- Job: lies under the heads of the screws that hold a robot's aluminium lower arm to its shoulder reducer, and protects the casting from them.
- Screws: twelve M12 cap screws, heads 18 mm across, evenly spaced on a 138 mm circle about the shoulder axis.
- Load: the joint passes 3,060 N m at peak by friction. At a coefficient of 0.15 that takes 3,060 / 0.069 / 12 / 0.15 = 24.6 kN a screw; they are tightened to 30 kN.
- Casting: yields at 185 MPa; its screw holes are 13.5 mm.
- Room: a flat-floored round pocket, 161 mm across. A grease fitting 33 mm across stands at its centre.
- Surroundings: workshop air with oil mist, behind a cover.
- Number: 300 a year.

A bare M12 head bears on the ring between 18 and 13.5 mm, 111 mm². At 30 kN that is 270 MPa, and the aluminium would yield at 185. Something harder must spread the load.

Twelve loose washers would do it, but they can be dropped or forgotten in a deep pocket. One ring replaces them and goes in at once.

It is laser-cut from 3 mm S355 and zinc-plated. If the load spreads at 45° through 3 mm, it reaches the casting over a 24 mm circle, less the slivers beyond the ring's edges: 30,000 / 296 = 101 MPa.

The ring is 160 mm outside, which leaves 0.5 mm all round in the pocket, and 116 inside, well clear of the grease fitting. Its 22 mm width carries the whole head and leaves 4.25 mm of steel on each side of the 13.5 mm holes. It is flat, so it needs no machining after the laser.

CAD program (build123d, mm):

```python
"""Hub clamp ring."""

import math
from typing import NamedTuple
from build123d import *

RISE = 135
LEAD_IN = 0.5
COARSE = {3: 0.5, 4: 0.7, 5: 0.8, 6: 1, 8: 1.25, 10: 1.5, 12: 1.75, 16: 2, 20: 2.5}
CLEAR = {3: 3.4, 4: 4.5, 5: 5.5, 6: 6.6, 8: 9, 10: 11, 12: 13.5, 16: 18}
SINK = {4: 8, 5: 10, 6: 11, 8: 15, 10: 18, 12: 20}
GASKET_FREE = 1.2


def ring(d, n, start=0.0, centre=(0, 0)):
    return [(centre[0] + d / 2 * math.cos(a), centre[1] + d / 2 * math.sin(a)) for a in (math.radians(start + 360 * k / n) for k in range(n))]


def polar(r, angle):
    return ring(2 * r, 1, angle)[0]


def grid(xs, ys):
    return [(x, y) for x in xs for y in ys]


def both(v, about=0):
    return about - v, about + v


def up(z, x=0, y=0):
    return Plane((x, y, z), (1, 0, 0), (0, 0, 1))


def across(clamp, x=0, y=0):
    """The two screws of a clamp whose bore runs along X."""
    return [(x, v) for v in both(clamp[1] / 2, y)]


CENTRE = [(0, 0)]


class Cycloidal(NamedTuple):
    """Depths are from the carrier's face."""
    length: float
    body: float
    flange: float
    flange_from: float
    flange_to: float
    case_screw: int
    case_holes: list
    carrier: float
    carrier_screw: int
    carrier_holes: list
    dowel: list
    bore: float


CYCLO2 = Cycloidal(84, 204, 244, 30, 54, 10, ring(224, 12, 15), 170, 12, ring(138, 12, 15), [polar(45, 0)], 44)
CYCLO3 = Cycloidal(74, 150, 189, 19, 37, 8, ring(168, 12, 15), 124, 10, ring(96, 9, 20), [polar(48, 0)], 38)
BOX_MOUTH = (256, 92, 8)
FLOOR_COVER = 228
FLOOR_SCREWS = ring(210, 6)
FLOOR_DRAIN = 6
PANEL, PANEL_THICK = (284, 114, 6), 4
PANEL_SCREWS = grid(both(135), both(30)) + grid((-74, 0, 76), both(52))
HAN_AT, HAN_CUT, HAN_HOLES = (-107, -48), (35, 62, 2), grid(both(16), both(41.5))  # Han 10 B bulkhead housing
AIR_AT, USER_AT, AIR_HOLE, USER_HOLE = (0, 24), (0, -18), 17, 25
SERVICE_X, SERVICE_Y, SERVICE, SERVICE_WINDOW = 74, -23, (80, 48, 5), (58, 34, 4)
SERVICE_SCREWS, SERVICE_THICK = grid(both(34.5), both(15)), 3
BOARD_HOLES = grid(both(44), both(26))
PACK_SCREWS = [(-20, 0), (20, 0)]
LAMP_AT = (44, 0)
BUTTONS = [(x, y) for x in (-27, 0, 27) for y in (35, 12)]
BUTTON_THREAD = (12, 0.75)
CAN_PLUG = 56
PLUG_SCREWS = ring(70, 4, 45)
LID_THICK = 6
HUB_COVER, HUB_COVER_SCREWS, HEAD_COVER, HEAD_COVER_SCREWS, COVER_SHEET = 196, ring(182, 4, 45), 150, ring(137, 4), 2
HEAD_CLAMP = (-43, -14)
HEAD_COVER_THICK = 6
CARRIER_RING = 3
HATCH = (116, 104, 14)
HATCH_HOLE = (84, 72, 12)
HATCH_SCREWS = grid(both(49), both(43))
HATCH_THICK = 4
JUNCTION_SCREWS = grid(both(30), both(22))
RAIL_THICK = 8
RAIL_FROM = 238
RAIL_TO = 690
RAIL_LOW = RISE - 2
RAIL_HIGH = RISE + 44
RAIL_SCREWS = grid((248, 282), (RISE + 18, RISE + 35))
POSTS_X, POST, POST_SCREWS, CLAMP_Y = (428, 660), (35, 126, 6), [(-8, 12), (8, 32)], 98
VALVE_AT = (338, RISE + 96)
VALVE_SCREWS = [(-12, -13), (12, -13)]
HOSE_CLAMP = (24, 38, 26)
HARNESS_CLAMP = (30, 50, 23)
LUG_REACH = 168
LUG_R = 20
LUG_THICK = 12
LUG_FOOT_R, LUG_FOOT_ANGLE, LUG_DOWEL = 111, 4, (12, 40)
COVER_OUTLINE = [(-318, 0, 43), (0, 0, 86)]
COVER_SCREWS = [(x, s * y) for x, y in ((-346, 23), (-215, 50), (-105, 65), (30, 73), (73, 30)) for s in (1, -1)]


def tangents(circles):
    """A taut band round circles (x, y, r), anticlockwise; a negative r is hollow. For each: where it runs on, its middle, where it runs off."""
    ways = []
    for (x0, y0, r0), (x1, y1, r1) in zip(circles, [*circles[1:], circles[0]]):
        ways.append(math.atan2(y1 - y0, x1 - x0) + math.asin((r0 - r1) / math.hypot(x1 - x0, y1 - y0)))
    arcs = []
    for k, (x, y, r) in enumerate(circles):
        turn = (ways[k] - ways[k - 1]) % math.tau - (math.tau if r < 0 else 0)
        arcs.append([(x + r * math.sin(a), y - r * math.cos(a)) for a in (ways[k - 1], ways[k - 1] + turn / 2, ways[k])])
    return arcs


def oblong(wide, high, r, at=(0, 0)):
    return [(at[0] + sx * (wide / 2 - r), at[1] + sy * (high / 2 - r), r) for sx, sy in ((1, 1), (-1, 1), (-1, -1), (1, -1))]


def band(circles, z=0.0):
    if len(circles) == 1:
        return Wire.make_circle(circles[0][2], up(z, *circles[0][:2]))
    arcs, edges = [[Vector(*p, z) for p in arc] for arc in tangents(circles)], []
    for arc, following in zip(arcs, [*arcs[1:], arcs[0]]):
        edges += [Edge.make_three_point_arc(*arc), Edge.make_line(arc[2], following[0])]
    return Wire(edges)


def prism(circles, z0, z1):
    return Solid.extrude(Face(band(circles, z0)), (0, 0, z1 - z0))


def rod(d, z0, z1, at=(0, 0)):
    return Solid.make_cylinder(d / 2, abs(z1 - z0), up(min(z0, z1), *at))


def turned(profile):
    """A body of revolution about Z through corners (diameter, z); a third number rounds the corner."""
    face = Face(Wire.make_polygon([(p[0] / 2, 0, p[1]) for p in profile]))
    for d, z, r in (p for p in profile if len(p) == 3):
        face = face.fillet_2d(r, [face.vertices().sort_by_distance((d / 2, 0, z))[0]])
    return Solid.revolve(face, 360, Axis.Z)


class Cut(NamedTuple):
    """A feature that is cut into a face. The plane looks out of the metal; over is the metal that may stand above it."""
    name: str
    kind: str
    plane: Plane
    points: list
    size: float | list
    depth: float
    over: float = 0
    through: bool = False
    pitch: float = 0
    lead: tuple = (LEAD_IN, 45)


def pocket(name, plane, outline, depth, over=0):
    return Cut(name, "pocket", plane, CENTRE, outline, depth, over)


def drilled(name, plane, points, d, depth, over=0):
    return Cut(name, "drill", plane, points, d, depth, over, True)


def tapped(name, plane, points, size, depth, through=False, over=0, pitch=None):
    return Cut(name, "tap", plane, points, size, depth, over, through, pitch or COARSE[size])


def reamed(name, plane, points, d, depth, through=False, over=0):
    return Cut(name, "ream", plane, points, d, depth, over, through)


def drill_depth(cut):
    """How deep the full diameter of the drill goes."""
    if cut.through:
        return cut.depth
    return cut.depth + (2.5 * cut.pitch if cut.kind == "tap" else 1.5)


def cutter(cut):
    d, top = cut.size, cut.over
    if cut.kind in ("face", "pocket"):
        return prism(d, -cut.depth, top)
    if cut.kind == "seat":
        wide, angle = cut.lead
        return turned([(0, -cut.depth), (d, -cut.depth), (d, -wide / math.tan(math.radians(angle))), (d + 2 * wide, 0), (0, 0)])
    if cut.kind in ("tap", "ream") and not cut.through:
        core, deep = d - (cut.pitch if cut.kind == "tap" else 0.2), drill_depth(cut)
        return turned([(0, -deep - core / 2 / math.tan(math.radians(70))), (core, -deep), (core, -cut.depth), (d, -cut.depth), (d, top), (0, top)])
    return rod(d, -cut.depth, top)


def machine(cuts):
    """Cuts the features into the part that is being built."""
    for large in (True, False):
        tools = [cut.plane.location * Pos(*p) * cutter(cut) for cut in cuts if (cut.kind in ("face", "pocket", "bore", "seat")) == large for p in cut.points]
        if tools:
            add(tools, mode=Mode.SUBTRACT)


LUG_SCREWS, LUG_DOWELS = ([polar(LUG_FOOT_R, LUG_FOOT_ANGLE + a) for a in both(spread)] for spread in (4, 11.5))


def plate(outline, thick, cuts=()):
    with BuildPart() as piece:
        with BuildSketch():
            add(Face(band(outline)))
        extrude(amount=thick)
        machine(cuts)
    return piece.part


def window(outline, thick):
    return pocket("window", up(thick), outline, thick)


def shifted(points, x=0, y=0):
    return [(p[0] + x, p[1] + y) for p in points]


class Sheet(NamedTuple):
    outline: list
    thick: float
    cuts: list


def sheet(outline, thick, holes=(), taps=(), windows=()):
    """holes: (points, diameter); taps: (points, thread)."""
    return Sheet(outline, thick, [*(drilled("holes", up(thick), at, d, thick) for at, d in holes), *(tapped("threads", up(thick), at, m, thick, True) for at, m in taps), *(window(w, thick) for w in windows)])


def clamp_ring(c):
    """Spreads the load of a carrier's screws over the aluminium."""
    circle, wide = 2 * math.hypot(*c.carrier_holes[0]), SINK[c.carrier_screw] + 2
    return sheet([(0, 0, (circle + wide) / 2)], CARRIER_RING, [(c.carrier_holes, CLEAR[c.carrier_screw]), (CENTRE, circle - wide)])


HAN_SCREWS = [p for x in HAN_AT for p in shifted(HAN_HOLES, x)]
RAIL = [(RAIL_FROM + 4, RAIL_LOW + 4, 4), (RAIL_TO - 4, RAIL_LOW + 4, 4), (RAIL_TO - 4, RAIL_HIGH - 4, 4), (VALVE_AT[0] + 26, RAIL_HIGH + 6, -6), (VALVE_AT[0] + 16, VALVE_AT[1] - 9, 4),
        (VALVE_AT[0] - 16, VALVE_AT[1] - 9, 4), (VALVE_AT[0] - 26, RAIL_HIGH + 6, -6), (RAIL_FROM + 4, RAIL_HIGH - 4, 4)]
SHEETS = {
    "Floor cover": sheet([(0, 0, FLOOR_COVER / 2)], COVER_SHEET, [(FLOOR_SCREWS, CLEAR[4]), (CENTRE, FLOOR_DRAIN)]),
    "Connector panel": sheet(oblong(*PANEL), PANEL_THICK,
                             [(PANEL_SCREWS, CLEAR[4]), ([AIR_AT], AIR_HOLE), ([USER_AT], USER_HOLE), (shifted([LAMP_AT], SERVICE_X), 4), (shifted(BUTTONS, SERVICE_X), BUTTON_THREAD[0] + 0.3)],
                             [(HAN_SCREWS + shifted(SERVICE_SCREWS, SERVICE_X, SERVICE_Y), 4), (shifted(BOARD_HOLES, SERVICE_X), 3)],
                             [*(oblong(*HAN_CUT, (x, 0)) for x in HAN_AT), oblong(*SERVICE_WINDOW, (SERVICE_X, SERVICE_Y))]),
    "Panel gasket": sheet(oblong(*PANEL), GASKET_FREE, [(PANEL_SCREWS, CLEAR[4])], windows=[oblong(*BOX_MOUTH)]),
    "Service cover": sheet(oblong(*SERVICE), SERVICE_THICK, [(SERVICE_SCREWS, CLEAR[4]), (PACK_SCREWS, CLEAR[3])]),
    "Service gasket": sheet(oblong(*SERVICE), GASKET_FREE, [(SERVICE_SCREWS, CLEAR[4])], windows=[oblong(*SERVICE_WINDOW)]),
    "Hub clamp ring": clamp_ring(CYCLO2),
    "Head clamp ring": clamp_ring(CYCLO3),
    "Hub cover": sheet([(0, 0, HUB_COVER / 2)], COVER_SHEET, [(HUB_COVER_SCREWS, CLEAR[4]), (CENTRE, 35)]),
    "Head cover": sheet([(0, 0, HEAD_COVER / 2)], HEAD_COVER_THICK, [(HEAD_COVER_SCREWS, CLEAR[4])], [(across(HARNESS_CLAMP, *HEAD_CLAMP), 5)]),
    "Balancer lid": sheet([(0, 0, CAN_PLUG / 2 + 14)], LID_THICK, [(PLUG_SCREWS, CLEAR[4])], [(CENTRE, 10)]),  # takes the breather, or the jack screw
    "Elbow hatch": sheet(oblong(*HATCH), HATCH_THICK, [(HATCH_SCREWS, CLEAR[4])], [(JUNCTION_SCREWS, 4)], [oblong(44, 32, 8)]),
    "Hatch gasket": sheet(oblong(*HATCH), GASKET_FREE, [(HATCH_SCREWS, CLEAR[4])], windows=[oblong(*HATCH_HOLE)]),
    "Cover gasket": sheet(COVER_OUTLINE, GASKET_FREE, [(COVER_SCREWS, CLEAR[4])],
                          windows=[[(-333, 10, 10), (-333, -10, 10), (-314, -25, 8), (0, 0, 71), (-314, 25, 8)]]),
    "Elbow stop lug": Sheet([(LUG_REACH, 0, LUG_R), *((*p, 12) for p in LUG_DOWELS[::-1])], LUG_THICK,
                            [drilled("eye", up(LUG_THICK), [(LUG_REACH, 0)], 18, LUG_THICK), drilled("screws", up(LUG_THICK), LUG_SCREWS, CLEAR[8], LUG_THICK),
                             reamed("dowels", up(LUG_THICK), LUG_DOWELS, LUG_DOWEL[0], LUG_THICK, True)]),
    "Conduit rail": sheet(RAIL, RAIL_THICK, [(RAIL_SCREWS, CLEAR[6]), (shifted(VALVE_SCREWS, *VALVE_AT), CLEAR[5])], [([p for x in POSTS_X for p in shifted(POST_SCREWS, x, RAIL_LOW)], 5)]),
    "Conduit post": sheet(oblong(*POST[:2], 3, (0, POST[1] / 2)), POST[2], [(POST_SCREWS, CLEAR[5])], [(across(HOSE_CLAMP, 0, CLAMP_Y), 5)]),
}

result = plate(*SHEETS['Hub clamp ring'])
```
